- Clamps the hub of a suction cup up against its aluminium flange, and is the air passage between them.
- Datum: the floor of the hub's recess, heights upward. The recess is 32 mm wide and opens downward at −4.
- Going up: a 26.6 mm plain bore to 2.4, a washer of 27 mm bore to 4, then the flange's G3/4 thread from 4 to 27.5.
- Goods can rise to −8.5. Film sucked against the part must not shut off the air.
- It also houses a 22 × 1.5 mm filter disc and a DIN 472 22 × 1 circlip, both put in from below.
- Hand tools must turn it: 15 N m to tighten, up to 45 N m to undo.
- It carries 373 N of pull on top of the clamping force.
- Yearly need: 1,500.

Hub and flange cover nearly all of its outside, so the air passage doubles as the tool socket: a hexagon of 17.1 mm across flats for a 17 mm key, 9.2 mm long to take the 45 N m. Above it the bore opens to 20 mm.

Brass C360 turns, threads and broaches cleanly and doesn't seize in an aluminium flange. The part reaches 24.5 mm up, which puts about 19 mm of full thread in the flange. Between thread root and bore there are about 140 mm² of brass. Clamping at 2.8 kN plus the pull gives about 23 MPa.

The 31 mm collar is 5.5 mm high and stands 1.5 mm out of the recess. Six slots, 4 mm wide and 2 mm deep, cross its face, so air enters from the side when film lies on it. Inside the collar are a 22.1 mm filter seat and the circlip's 23 mm groove.

The model, in build123d:

```python
"""Connector. Hollow G3/4 screw that clamps the insert to the flange. Origin: the middle of the collar's seat."""

from build123d import *

INSERT_FACE_Z = 46.5
CONNECTOR_TOP_Z = 66.0
PIPE_D = 26.441
LEAD_IN = 0.3
TOOL_R = 0.4
INSERT_H = 9.0
RECESS_DEPTH = 4.0
COLLAR_Z = INSERT_FACE_Z - INSERT_H + RECESS_DEPTH
CONNECTOR_L = CONNECTOR_TOP_Z - COLLAR_Z
COLLAR_D = 31.0
COLLAR_H = 5.5
AIR_SLOTS = 6  # they keep the port open when a sack or film is drawn against the collar
AIR_SLOT_W = 4.0
AIR_SLOT_DEPTH = 2.0
PIPE_TIP = 1.4
AIRWAY_D = 20.0
KEY_AF = 17.1  # for a 17 mm hexagon key, ISO 2936, which also passes down the airway
KEY_PILOT_D = 17.5
KEY_TOP = 8.0  # long enough for the 45 N m that undoes the locked thread
KEY_LEAD = (AIRWAY_D - KEY_PILOT_D) / 2
CLIP_GROOVE_D = 23.0
CLIP_GROOVE_W = 1.1
CLIP_EDGE = 1.5
FILTER_T = 1.5
FILTER_SEAT_D = 22.1  # it drops out for cleaning once the circlip is off
FILTER_END_PLAY = 0.2
FILTER_SEAT_DEPTH = CLIP_EDGE + CLIP_GROOVE_W + FILTER_END_PLAY + FILTER_T


def rim(part, d, z):
    """The round edge of that diameter at that height."""
    return [e for e in part.edges().filter_by(GeomType.CIRCLE)
            if abs(2 * e.radius - d) < 0.01 and (e.arc_center - Vector(0, 0, z)).length < 0.01]


seat_r = FILTER_SEAT_D / 2
floor = FILTER_SEAT_DEPTH - COLLAR_H
with BuildPart() as connector:
    with BuildSketch(Plane.XZ):
        Polygon(
            (seat_r, -COLLAR_H), (COLLAR_D / 2, -COLLAR_H), (COLLAR_D / 2, 0), (PIPE_D / 2, 0), (PIPE_D / 2, CONNECTOR_L),
            (AIRWAY_D / 2, CONNECTOR_L), (AIRWAY_D / 2, KEY_TOP + KEY_LEAD), (KEY_PILOT_D / 2, KEY_TOP),
            (KEY_PILOT_D / 2, floor), (seat_r, floor),
            align=None,
        )
    revolve(axis=Axis.Z)
    chamfer(rim(connector, PIPE_D, CONNECTOR_L), PIPE_TIP)
    chamfer(rim(connector, COLLAR_D, -COLLAR_H) + rim(connector, FILTER_SEAT_D, -COLLAR_H)
            + rim(connector, AIRWAY_D, CONNECTOR_L) + rim(connector, KEY_PILOT_D, floor), LEAD_IN)
    fillet(rim(connector, PIPE_D, 0), TOOL_R)
    with BuildSketch(Plane.XY.offset(CLIP_EDGE - COLLAR_H)):
        Circle(CLIP_GROOVE_D / 2)
    extrude(amount=CLIP_GROOVE_W, mode=Mode.SUBTRACT)
    with BuildSketch(Plane.XY.offset(floor)):
        RegularPolygon(KEY_AF / 2, 6, major_radius=False)
    extrude(amount=KEY_TOP + KEY_LEAD - floor, mode=Mode.SUBTRACT)
    with BuildSketch(Plane.XY.offset(-COLLAR_H)):
        with PolarLocations(COLLAR_D / 2, AIR_SLOTS):
            Rectangle(COLLAR_D / 2, AIR_SLOT_W)
    extrude(amount=AIR_SLOT_DEPTH, mode=Mode.SUBTRACT)

result = connector.part
```
